Two crossed bars form the skeleton of a cold trap's screens. This is the one laid in first; the other, 3 thick and 25 deep, drops over it from above, top edges level. That edge is z = 0.

Surfaces to carry or touch, by radius r:
- lower screen: 15° floor, z = -64.2 at r = 186, wall at r = 237.7; slits let the bar through above z = 7.3;
- vessel sleeve: r = 240 to 241.2, foot at z = 11.8, wet behind from z = 22;
- ring screen: underside z = 0 from its hole at r = 115 to r = 121, then rising 35° to its edge at r = 191;
- centre screen: underside z = 100.8 at r = 35, falling 10° to its edge at r = 146;
- upper screen: underside z = 177.3 at r = 237.6, rising 30° inward.

It leads their heat to the sleeve, must hardly block gas, and holds the stack while it is joined. 60 a year.

One flat piece can touch all five neighbours, so the bar is laser-cut from 3 mm copper sheet and needs no bending. Edge-on, it covers about 3 × 475 = 1,430 mm² of the 177,500 mm² inside the lower screen's wall, under 1%.

Each end has a foot 22 wide, cut to the lower screen's slope. A 4 mm nib passes through the slit, and the sleeve stands on it while the stack is brazed. Above the nib an upright lies against the sleeve from z = 28.8 to 162.8. It therefore reaches the low, long-wet part of the wall and carries the upper screen on its 30° top.

Gussets follow the ring screen's cone out to radius 160. Two stays, 18 wide, rise to the centre screen between radius 60 and 78. Heat from both screens thus has a copper path to the sleeve.

At the middle a slot 3.2 wide and 12.5 deep, open at the top, takes the other bar.

The model, in OpenSCAD:

```openscad
// Lower cross bar.

$fn = 96;

CONE = 30;
SLOPE = tan(CONE);
VESSEL_BORE_R = 240;
VESSEL_Z = 205;
VESSEL_HALF = 81;
SLEEVE_T = 1.2;
SLEEVE_PROUD = 3;
SCREEN_T = 0.8;
SCREEN_BEND = 4;
SCREEN_LAND = 6;
BRAZE_GAP = 0.1;
SKIRT_R = 238.5;
SKIRT_Z = 286;
LOWER_HOLE_R = 180;
LOWER_Z = 45;
LOWER_CONE = 15;
LOWER_H = 105;
TAB_LAP = 12;
TAB_STEP = 1.5;
RING_HOLE_R = 115;
RING_Z = 110;
RING_CONE = 35;
CAP_FLAT_R = 35;
CAP_Z = 210;
CAP_CONE = 10;
BAR_T = 3;
BAR_H = 25;
BAR_SLOT = 3.2;
BAR_FOOT = 22;
GUSSET_R = 160;
BAR_NIB = 4;
STAY_R = 78;
STAY_W = 18;
LOWER_R = VESSEL_BORE_R - TAB_STEP - SCREEN_T;
RING_SLOPE = tan(RING_CONE);
SLEEVE_H = 2 * (VESSEL_HALF + SLEEVE_PROUD);
SLEEVE_Z = VESSEL_Z - SLEEVE_H / 2;
BAR_Z = RING_Z - SCREEN_T;

function skirt_z(r) = SKIRT_Z + (SKIRT_R - r) * SLOPE;

function lower_cone_z(r) = (r - LOWER_HOLE_R - SCREEN_LAND) * tan(LOWER_CONE);

function cap_cone_z(r) = (CAP_FLAT_R - r) * tan(CAP_CONE);

// A bar's end, from below. The sleeve stands on the nib; the upright carries
// the upper screen and leads its heat down to the liquid.
function upright_line() =
    let (
        wall = LOWER_R - BRAZE_GAP,
        nib = VESSEL_BORE_R + SLEEVE_T,
        inner = LOWER_R - BAR_FOOT,
        wet = LOWER_Z + LOWER_H - TAB_LAP
    )
    [
        [wall, SLEEVE_Z - BAR_NIB],
        [nib, SLEEVE_Z - BAR_NIB],
        [nib, SLEEVE_Z],
        [wall, SLEEVE_Z],
        [VESSEL_BORE_R, wet],
        [VESSEL_BORE_R, 2 * VESSEL_Z - wet],
        [wall, skirt_z(wall)],
        [inner, skirt_z(inner)],
        [inner, BAR_Z]
    ];

// Anticlockwise, top edge at y = 0. The feet stand in the lower screen;
// gussets carry the ring screen, stays the centre screen.
function cross_bar_outline() =
    let (
        land = RING_HOLE_R + SCREEN_LAND + SCREEN_T * tan(RING_CONE / 2),
        base = LOWER_Z - BAR_Z,
        heel = LOWER_R - BAR_FOOT,
        toe = LOWER_R - SCREEN_BEND,
        end = LOWER_R - BRAZE_GAP,
        stay = [for (r = [STAY_R, STAY_R - STAY_W]) [r, CAP_Z - BAR_Z + cap_cone_z(r)]],
        upright = [for (p = upright_line()) [p[0], p[1] - BAR_Z]],
        half = concat(
            [
                [heel, -BAR_H],
                [heel, base + lower_cone_z(heel)],
                [toe, base + lower_cone_z(toe)],
                [end, base + lower_cone_z(end) + SCREEN_BEND]
            ],
            upright,
            [
                [GUSSET_R, 0],
                [GUSSET_R, (GUSSET_R - land) * RING_SLOPE],
                [land, 0],
                [STAY_R, 0]
            ],
            stay,
            [
                [STAY_R - STAY_W, 0],
                [BAR_SLOT / 2, 0],
                [BAR_SLOT / 2, -BAR_H / 2]
            ]
        )
    )
    concat(half, [for (i = [len(half) - 1 : -1 : 0]) [-half[i][0], half[i][1]]]);

linear_extrude(height = BAR_T, center = true)
    polygon(cross_bar_outline());
```
